- Flat link on the forearm side of the wrist hinge of a sensing arm brace.
- Datum: the hinge's axis, with y up the forearm.
- A steel sleeve, 10.04 mm across, is pressed in at y 0. Round it, a brass flange of 16 mm runs on the link's outer face.
- A stop dowel stands at y 14. Its spigot is 5.97 mm across and 3.5 mm long, and must not bottom out.
- Two sleeve nuts at y 24 and y 38, with the same spigots, dowel the link to the forearm shell. M4 button-head screws clamp them.
- Worst load: 49 N across the hand's tip, 90 mm below the axis. That is 4.4 N m at the stop.
- Worn on the arm, indoors. One a year.

The holes and what stands in them shape this link more than its load does. It is laser-cut from 4 mm aluminium 7075-T6, so the 3.5 mm spigots stay 0.5 mm short of the far face and the screws can pull their shoulders down. The spigot holes are reamed to 6 mm, which leaves 0.03 mm of play: the stop and the shell then keep their angle. The pivot hole is cut undersize and reamed to 10 mm, since a laser's cut alone is too coarse for the sleeve's 0.04 mm of press.

The width of 18 mm gives the 16 mm brass flange a full face to run on, with 1 mm to spare on each side. The end round the pivot is a half circle of 9 mm radius, and the link ends 7 mm past the last hole's centre.

Bending is greatest at the first shell hole, where 49 N x 114 mm = 5.6 N m meet a modulus of about 210 mm³. That is 27 MPa, far below what this alloy takes. The stop's 4.4 N m put 4.4 / 0.014 = 310 N on the dowel, or about 15 MPa on its hole. Black paint finishes it, with the holes and the 16 mm face under the brass flange masked: a coat would take up the spigots' 0.03 mm of play, and would wear off under the flange.

The model, in CadQuery:

```python
"""Short link."""

import cadquery as cq

LINK_W = 18
LINK_T = 4
SCREW_PITCH = 14
LINK_END = 7
SPIGOT_HOLE = 6
WRIST_REACH = 24
PIVOT_D = 10
STOP_R = 14

reach = WRIST_REACH

link = (
    cq.Workplane("XY")
    .moveTo(-LINK_W / 2, 0)
    .threePointArc((0, -LINK_W / 2), (LINK_W / 2, 0))
    .lineTo(LINK_W / 2, reach + SCREW_PITCH + LINK_END)
    .lineTo(-LINK_W / 2, reach + SCREW_PITCH + LINK_END)
    .close()
    .extrude(LINK_T)
    .edges("|Z and >Y")
    .fillet(1)
    .faces(">Z")
    .workplane(origin=(0, 0, LINK_T))
    .hole(PIVOT_D)
    .pushPoints([(0, STOP_R), (0, reach), (0, reach + SCREW_PITCH)])
    .hole(SPIGOT_HOLE)
)

result = link
```
